A robot's forearm has an opening on each side, through which the wrist's drive is fitted. We need the lid, and one design should serve both sides: 800 a year, painted like the arm.

Datum: the drive's axis where it crosses the forearm's middle plane; x outward, z along the arm. The opening is a slot with round ends, 90 mm along the arm and 63 wide, with its ledge at x = 37. Two lugs on that ledge, at z = ±38, take M2.5 screws.

The arm's skin bulges to x = 46 at the middle, in an oval 88 mm deep, and the lid must carry that surface on without a step. On one side the drive's round end, 45 mm across, reaches x = 41. On the other a moving crank and its pin reach x = 35. Expect knocks against benches, but no other load.

Outside, the lid has to match a surface that curves both ways; inside, it has to miss a motor. Printing in PA12 gives both without a tool, and nylon stands knocks.

The lid is cut from the same oval shape as the arm, so the surfaces run on. Its edge stands 0.3 mm inside the opening all round, which leaves room for paint. Its flat back rests on the ledge at x = 37.

A round pocket, 46.6 mm across and 4.5 mm deep, clears the drive's end by 0.5 mm lengthwise and 0.8 mm round it. That leaves about 1.6 mm of skin over the pocket's edge, where it is thinnest. The crank's side doesn't need the pocket, but with it one part fits both sides. Two M2.5 screws are sunk into the surface. But the skin falls away toward the elbow, and with countersinks that start 6 mm above the ledge, the head at that end would stand 0.6 mm proud at its edge. So both start 5 mm above the ledge. The head toward the elbow then lies 0.4 mm under the skin at its edge, and the other, where the lid is thicker, about 3 mm deep.

The part in CadQuery (millimetres):

```python
"""Forearm cover. The origin is on the arm's axis at the forearm's top, with z up toward the elbow; the brief's datum, on the axis of the wrist's drive (J6), lies at z = -108."""

import math
import cadquery as cq

CLEAR = {2: 2.4, 2.5: 2.9, 3: 3.4, 4: 4.5, 5: 5.5, 6: 6.6, 8: 9}
SINK = 0.2  # countersunk heads lie this far under the face
WRIST_AT = 184
DRAFT = 1.5
FOREARM_ROWS = [(1, 36, 36, 2), (24, 36, 36, 2.1), (50, 39, 38, 2.4), (78, 44, 43, 2.8), (102, 46, 44, 3), (130, 45, 43, 3), (156, 45, 40, 2.9), (WRIST_AT, 44, 37, 3), (WRIST_AT + 32, 43, 35, 3)]
LINK_L = 76
CRANK_X = 24
HATCH_W, HATCH_L, HATCH_X, HATCH_SCREWS = 63, 90, 37, 76  # the covers over J6
SMALL_CASE, SMALL_LENGTH = 45, 65  # J6's drive
J6_AT = WRIST_AT - LINK_L  # under the forearm's top


def last_below(values, value):
    """The index of the last of the rising values that is not above value."""
    return sum(v <= value for v in values) - 1


def section(depth, across, high, n, slope):
    """An oval across Z, n for how full it is; both halves lean in from the parting by the draft."""
    edges = []
    for way in (1, -1):
        lean, turns = slope * high, [k * math.pi / 400 for k in range(401)]
        rise = [abs(math.sin(t)) ** (2 / n) if 0 < k < 400 else 0 for k, t in enumerate(turns)]
        fine = [cq.Vector(way * high * r, (across - lean * r) * math.copysign(abs(math.cos(t)) ** (2 / n), math.cos(t)), -depth) for t, r in zip(turns, rise)]
        run = [0]
        for a, b in zip(fine, fine[1:]):
            run.append(run[-1] + (b - a).Length)
        points = [fine[0]]
        for k in range(1, 12):
            s = run[-1] * k / 12
            i = last_below(run, s)
            points.append(fine[i] + (fine[i + 1] - fine[i]) * ((s - run[i]) / (run[i + 1] - run[i])))
        points.append(fine[-1])
        tangents = [cq.Vector(end * way * high, -lean, 0).normalized() * (run[-1] / 12) for end in (1, -1)]
        edges.append(cq.Edge.makeSpline(points, tangents, parameters=list(range(13)), scale=False))
    return cq.Wire.assembleEdges(edges)


def row_at(rows, depth):
    """The row at any depth, on curves that pass through the given rows and never overshoot them."""
    rates = [[(v - u) / (b[0] - a[0]) for u, v in zip(a, b)] for a, b in zip(rows, rows[1:])]
    slopes = [rates[0], *([2 * p * q / (p + q) if p * q > 0 else 0 for p, q in zip(a, b)] for a, b in zip(rates, rates[1:])), rates[-1]]
    k = min(max(last_below([r[0] for r in rows], depth), 0), len(rows) - 2)
    h = rows[k + 1][0] - rows[k][0]
    t = min(max((depth - rows[k][0]) / h, 0), 1)
    return [(1 + 2 * t) * (1 - t) ** 2 * a + t * (1 - t) ** 2 * h * p + t * t * (3 - 2 * t) * b + t * t * (t - 1) * h * q for a, b, p, q in zip(rows[k], rows[k + 1], slopes[k], slopes[k + 1])]


def limb(rows):
    """A smooth solid that hangs down z through rows (depth, half width, half depth, fullness), parted square to x."""
    start, end = rows[0][0], rows[-1][0]
    wires = []
    for k in range(14):
        depth = start + (end - start) * k / 13
        _, wide, deep, n = row_at(rows, depth)
        wires.append(section(depth, deep, wide, n, math.tan(math.radians(DRAFT))))
    return cq.Solid.makeLoft(wires)


HATCH_LUGS = [(0, s * HATCH_SCREWS / 2) for s in (-1, 1)]


def hatch_outline(play=0):
    return (
        cq.Workplane("YZ", origin=(HATCH_X, 0, -J6_AT))
        .slot2D(HATCH_L - 2 * play, HATCH_W - 2 * play, 90)
        .extrude(15)
    )


head = 2.24 * 2.5 + 2 * SINK

cover = (
    hatch_outline(0.3)
    .intersect(cq.Workplane(obj=limb(FOREARM_ROWS)))
    .moveTo(0, 0)
    .circle(SMALL_CASE / 2 + 0.8)
    .cutBlind(SMALL_LENGTH - CRANK_X - HATCH_X + 0.5)  # room for J6's rear end
)
cover = (
    cover.copyWorkplane(cq.Workplane("YZ", origin=(HATCH_X + 5, 0, -J6_AT)))
    .pushPoints(HATCH_LUGS)
    .cskHole(CLEAR[2.5], head, 90)  # low enough for the head toward the elbow, where the skin falls away
    .pushPoints(HATCH_LUGS)
    .circle(head / 2)
    .cutBlind(5)
)

result = cover
```
